- The main spar of a 74 mm flapping wing: it keeps the leading edge straight while the wing beats at 25 Hz.
- It stands upright on a flat frame strip that is 1.2 mm wide at the root and 1.0 mm at the tip. Datum: the corner where spar and ribs meet; the line runs 55 mm outward from there.
- A joining plate lies 1.8 mm above the frame over the first 3 mm.
- 36.9 mm out, a rib 0.15 mm thick crosses at 48°. Its tongue, 0.6 mm high, must pass under the spar on the frame.
- Load: 0.065 N at 43.5 mm from the datum, up or down.
- Every milligram is driven back and forth, so mass counts as much as stiffness.
- 40 a year, for dry indoor use.

This is a cantilever in which mass costs drive power, so I want a light material with its fibres along the span. Cedar, laser-cut from 1 mm veneer along the grain, gives about 29 mg for the 76 mm³ of this spar. Phenolic laminate in the same shape would weigh over 100 mg.

The height follows the moment: 1.8 mm for the first 3 mm, 1.4 mm at 38 mm, and 0.3 mm at the tip. Where the joining plate ends, the moment is 0.065 × 40.5 = 2.6 N mm, and 1 × 1.8²/6 = 0.54 mm³ puts the stress near 5 MPa if the spar works alone. That is low for cedar along the grain; stiffness sets the size.

The notch for the crossing rib is 1.17 mm long, because the rib passes aslant, and 0.625 mm high. It leaves 0.79 mm of wood above. I cut it from below so that the rib's tongue stays on the frame. The foot is straight and is glued along its whole length, but for the notch.

The part in CadQuery (millimetres):

```python
"""Edge stiffener."""

from math import atan2, cos, degrees, dist, radians, sin
import cadquery as cq

SHEET = 0.15  # panels, frames and ribs
WOOD = 1
GLUE = 0.05  # play of a slot
WING_CORNER = (9.5, -5.2)
DEPTH, HALVING = 1.8, 0.6  # of the stiffeners at the root, and of the tenons that pass under them
GUSSET_REACH = 3  # a gusset on top joins the three that meet at the corner
STIFFENERS = {  # from, to, thickness
    "edge": (WING_CORNER, (64.4, -8), WOOD),
    "outer": ((46.1, -7.3), (65.2, 11.8), SHEET),
}


def heading(a, b):
    return degrees(atan2(b[1] - a[1], b[0] - a[0]))


def crossing(own_line, own, line, thickness):
    """From where to where, along a strip of its own thickness, a strip on that line passes it."""
    a, b = own_line
    angle = radians(heading(*line) - heading(a, b))
    at = dist(a, line[0]) * sin(radians(heading(*line) - heading(a, line[0]))) / sin(angle)
    half = (thickness + GLUE + own * abs(cos(angle))) / abs(sin(angle)) / 2
    return at - half, at + half


def meeting(name, other):
    return crossing(STIFFENERS[name][:2], STIFFENERS[name][2], STIFFENERS[other][:2], STIFFENERS[other][2])


start = -0.25
end = 55
thickness = STIFFENERS["edge"][2]
notch = meeting("edge", "outer")
notch_top = HALVING + GLUE / 2

profile = [(start, DEPTH), (start, 0), (end, 0), (end, 0.3), (38, 1.4), (GUSSET_REACH, DEPTH)]
body = cq.Workplane("XY").polyline(profile).close().extrude(thickness / 2, both=True)

slot = (
    cq.Workplane("XY")
    .center((notch[0] + notch[1]) / 2, (notch_top - 1) / 2)
    .rect(notch[1] - notch[0], notch_top + 1)
    .extrude(thickness, both=True)
)

result = body.cut(slot)
```
